A survey drone's battery is changed in the field through the top of its nose. This is the cover. Datum, in mm: x from the centreline, y aft of the wing's leading edge, z above ground.

- Seat, seen from the side: z 130 from y −222 to −204, rising to z 152 at y −48, then a step up to z 178 as far as y −30. The step's recess is 80 wide.
- Flush with the fuselage, whose superelliptic sections at y −230, −170, −90 and 0 are 104, 138, 156 and 160 wide, with tops at z 147, 168, 185 and 194.
- The opening below starts at y −204 and is 93 wide there.
- Clear the battery plug: x ±14, y −179 to −137, up to z 143.
- The seat holds ⌀10 × 3 magnets, flush, at y −213 and −39.
- A finger recess in the fuselage's right flank bares the cover's lower edge: y −120 to −100, from z 131 up to the seat, and in to x −68.
- Air suction 7 N; lifted by hand; outdoors, −10 to 55 °C.
- 200 a year.

The cover must be light, follow a double-curved skin and come off without tools. Moulded EPO foam does this in one piece, parted on the seat so that the hollow opens downward.

The walls are 5 mm. The hollow runs from y −195 to the rear step, which leaves ample height over the plug. Solid foam stays at both ends for two ⌀10.2 pockets, 3 deep, opposite the seat's magnets. The magnets' hold against the 7 N of suction is to be tested.

A lip 92 wide drops into the 93 opening just behind its front edge and centres the cover to 0.5 mm a side. At the back a tongue 79 wide lies in the 80 recess. Front and rear faces stand 0.6 back from the fuselage, so the foam does not bind there. So does the step's face, which runs up to the skin on both sides of the tongue: at y −48 it would touch the fuselage, so it lies at y −48.6.

The model, in build123d:

```python
"""Battery hatch."""

import functools
import math
from build123d import *

SIDES = {"left": 1, "right": -1}
PLAY = 0.2  # round what is glued into foam, and between printed pieces
NOSE_Y, NOSE_Z = -292, 86
BODY_ROWS = [(-270, 29, 59, 123, 2.1), (-230, 52, 42, 147, 2.2), (-170, 69, 30, 168, 2.4), (-90, 78, 22, 185, 2.7), (0, 80, 20, 194, 3.0),
             (130, 80, 21, 196, 3.2), (270, 75, 27, 181, 3.2), (400, 65, 46, 173, 3.1), (514, 55, 65, 160, 2.9), (620, 43, 85, 149, 2.6),
             (720, 29, 101, 142, 2.4), (760, 21, 108, 139, 2.3), (778, 10, 116, 134, 2.2)]
RING_FRONT = 508
BAY_FRONT = -204
CORE_WALL = 5
BATTERY_HATCH = [(-224, 215), (-222, 130), (BAY_FRONT, 130), (-48, 152), (-48, 178), (-30, 178), (-28, 215)]  # y, z
AVIONICS_SEAT = 182
TONGUE_HALF = 40
MAGNET, MAGNET_HIGH = 10, 3
MAGNETS = [(-213, 130, 1), (-39, 178, 1), (55, AVIONICS_SEAT, 1), (158, AVIONICS_SEAT, 1), (52, 44, -1), (230, 44, -1)]  # y, z, the side of the hatch
CAMBER = 0.04  # share of the chord
EDGE = 3  # thickness of trailing edges
ROOT_X = 100
BAND_OUT = 317
WING_ROWS = [(ROOT_X, -3, 170, 262, 159, 34), (BAND_OUT, 3, 170, 251, 159, 32), (950, 31, 165, 198, 158, 21.5)]
FILLET_ROWS = [(20, -26, 166, 292, 156, 46, 0.02), (62, -19, 168, 280, 157, 42, 0.026), (76, -9, 169, 268, 158, 37, 0.035),
               (88, -4, 170, 263, 159, 35, 0.038), (*WING_ROWS[0], CAMBER)]
BATTERY_SIZE = (90, 216, 64)


def fair(rows, at):
    """The row at that place, on smooth curves through the given rows that never overshoot them."""
    rates = [[(v - u) / (b[0] - a[0]) for u, v in zip(a, b)] for a, b in zip(rows, rows[1:])]
    slopes = [rates[0], *([2 * p * q / (p + q) if p * q > 0 else 0 for p, q in zip(a, b)] for a, b in zip(rates, rates[1:])), rates[-1]]
    k = next((k for k in range(len(rates)) if at <= rows[k + 1][0]), len(rates) - 1)
    h = rows[k + 1][0] - rows[k][0]
    t = (at - rows[k][0]) / h
    return tuple((1 + 2 * t) * (1 - t) ** 2 * a + t * (1 - t) ** 2 * h * p + t * t * (3 - 2 * t) * b + t * t * (t - 1) * h * q
                 for a, b, p, q in zip(rows[k], rows[k + 1], slopes[k], slopes[k + 1]))


def body_row(y):
    """The fuselage's row at y; the rows close in a round nose."""
    rows = [(0, 0, NOSE_Z, NOSE_Z, 2), *((math.sqrt(row[0] - NOSE_Y), *row[1:]) for row in BODY_ROWS)]
    return (y, *fair(rows, math.sqrt(y - NOSE_Y))[1:])


def body_section(y):
    """The left half of the fuselage's section."""
    _, half, bottom, top, n = body_row(y)
    middle, high = (top + bottom) / 2, (top - bottom) / 2
    turns = [math.pi * (k / 12 - 0.5) for k in range(13)]
    reach = [(abs(math.cos(t)) ** n + abs(math.sin(t)) ** n) ** (-1 / n) for t in turns]
    points = [Vector(half * r * math.cos(t), y, middle + high * r * math.sin(t)) for t, r in zip(turns, reach)]
    side = Edge.make_spline(points, [Vector(way * half * math.pi / 12, 0, 0) for way in (1, -1)], parameters=list(range(13)), scale=False)
    return Face(Wire([side, Edge.make_line(points[-1], points[0])]))


def lining_section(y, wall=CORE_WALL):
    """The fuselage's whole section, inside its wall."""
    _, half, bottom, top, n = body_row(y)
    side, floor, roof = (wall * math.hypot(1, b - a) for a, b in zip(body_row(y - 0.5)[1:4], body_row(y + 0.5)[1:4]))
    middle, high = (top - roof + bottom + floor) / 2, (top - roof - bottom - floor) / 2
    turns = [math.pi * (k / 12 - 1) for k in range(24)]
    reach = [(abs(math.cos(t)) ** n + abs(math.sin(t)) ** n) ** (-1 / n) for t in turns]
    points = [Vector((half - side) * r * math.cos(t), y, middle + high * r * math.sin(t)) for t, r in zip(turns, reach)]
    return Face(Wire([Edge.make_spline(points, periodic=True, parameters=list(range(25)))]))


def aerofoil(front, front_z, back, back_z, depth, camber=0.0, grown=0.0, edge=EDGE):
    """A NACA four-digit section with a blunt trailing edge, in the XY plane; grown moves it outward."""
    chord = back - front

    def point(turn):
        u = (1 - math.cos(turn)) / 2
        half = 5 * depth * (0.2969 * math.sqrt(u) - 0.126 * u - 0.3516 * u ** 2 + 0.2843 * u ** 3 - 0.1036 * u ** 4) + edge / 2 * u
        arch = camber * chord * (1 - ((u - 0.4) / (0.4 if u < 0.4 else 0.6)) ** 2)
        return Vector(front + chord * u, front_z + (back_z - front_z) * u + arch + math.copysign(half, turn))

    turns = [math.pi * (1 - k / 12) for k in range(25)]
    turns = [t * (1 - 0.3 * (t / math.pi) ** 2 * (1 - abs(t) / math.pi) ** 0.5) for t in turns]
    along = [(point(max(t - 0.01, -math.pi)) - point(min(t + 0.01, math.pi))).normalized() for t in turns]
    points = [point(t) + Vector(a.Y, -a.X) * grown for t, a in zip(turns, along)]
    skin = Edge.make_spline(points, parameters=list(range(25)))
    return Face(Wire([skin, Edge.make_line(points[-1], points[0])]))


def wing_section(row, camber=CAMBER, grown=0.0):
    return Plane.YZ.offset(row[0]) * aerofoil(*row[1:6], row[6] if len(row) > 6 else camber, grown)


@functools.cache
def fuselage_skin():
    """The left half of the fuselage, with the fillet that leads into the wing."""
    stations = [NOSE_Y + d for d in (0.3, 1.2, 3, 6, 11, 18, 28, 42, 60, 84, 112, 146, 184)] + list(range(-64, RING_FRONT + 1, 44))
    with BuildPart() as skin:
        loft([body_section(y) for y in stations])
        loft([wing_section(row) for row in FILLET_ROWS])
    return skin.part


@functools.cache
def lining():
    """The room inside the wall of fuselage and tail cone."""
    with BuildPart() as inside:
        loft([lining_section(y) for y in (-276, -266, -252, -232, -208, -180, -146, *range(-108, 774, 43))])
    return inside.part


def block(x0, x1, y0, y1, z0, z1):
    return Solid.make_box(x1 - x0, y1 - y0, z1 - z0, Plane((x0, y0, z0)))


def rod(diameter, start, end):
    way = Vector(end) - Vector(start)
    return Solid.make_cylinder(diameter / 2, way.length, Plane(start, z_dir=way))


def across(profile, x0, x1):
    """A side view (y, z) drawn out from x0 to x1."""
    with BuildPart() as prism:
        with BuildSketch(Plane.YZ.offset(x0)):
            Polygon(*profile, align=None)
        extrude(amount=x1 - x0, dir=(1, 0, 0))
    return prism.part


def core(profile, x0=-1, x1=90):
    """A hollow of that side view, out to the fuselage's wall."""
    with BuildPart() as hollow:
        add(lining())
        add(across(profile, x0, x1), mode=Mode.INTERSECT)
    return hollow.part


def magnet_seats(in_hatch):
    return [rod(MAGNET + PLAY, (0, y, z - side * way), (0, y, z + side * way * MAGNET_HIGH)) for y, z, side in MAGNETS for way in [1 if in_hatch else -1]]


def drilled(holes):
    """holes: start, direction, diameter, depth."""
    return [rod(diameter, at - along, at + along * depth) for at, along, diameter, depth in holes]


def moulding(body, pockets, holes=()):
    """A foam piece: its outer body, less what the mould's core forms, less the holes that are drilled."""
    with BuildPart() as piece:
        add(body)
        add(pockets, mode=Mode.SUBTRACT)
        if holes:
            add(drilled(holes), mode=Mode.SUBTRACT)
    return piece.part


def mirrored(shape, side=-1):
    return shape.mirror(Plane.YZ) if side < 0 else shape


def slice_of_skin(profile, half):
    with BuildPart() as left:
        add(fuselage_skin())
        add(across(profile, -1, half), mode=Mode.INTERSECT)
    with BuildPart() as whole:
        add(left.part)
        mirror(about=Plane.YZ)
    return whole.part


def eased(profile):
    """A hatch's side view, with a gap at its front and rear faces."""
    middle = sum(y for y, _ in profile) / len(profile)
    return [(y + math.copysign(0.6, middle - y) * (k in (0, 1, len(profile) - 2, len(profile) - 1)), z) for k, (y, z) in enumerate(profile)]


def battery_hatch():
    back, tongue = BATTERY_HATCH[4]
    back -= 0.6  # the step's face has a gap too
    with BuildPart() as body:
        add(slice_of_skin(eased(BATTERY_HATCH), 90))
        add([mirrored(block(TONGUE_HALF - 0.5, 90, back, 0, 150, 215), side) for side in SIDES.values()], mode=Mode.SUBTRACT)
        add(block(-BATTERY_SIZE[0] / 2 - 1, BATTERY_SIZE[0] / 2 + 1, BAY_FRONT + 0.5, BAY_FRONT + 9, 122, 136))  # the lip that centres it
    front = BAY_FRONT + 9
    return body.part, [core([(front, 120), (back + 1, 120), (back + 1, tongue), (back - CORE_WALL, tongue), (back - CORE_WALL, 210), (front, 210)], -90), *magnet_seats(True)[:2]]


result = moulding(*battery_hatch())
```
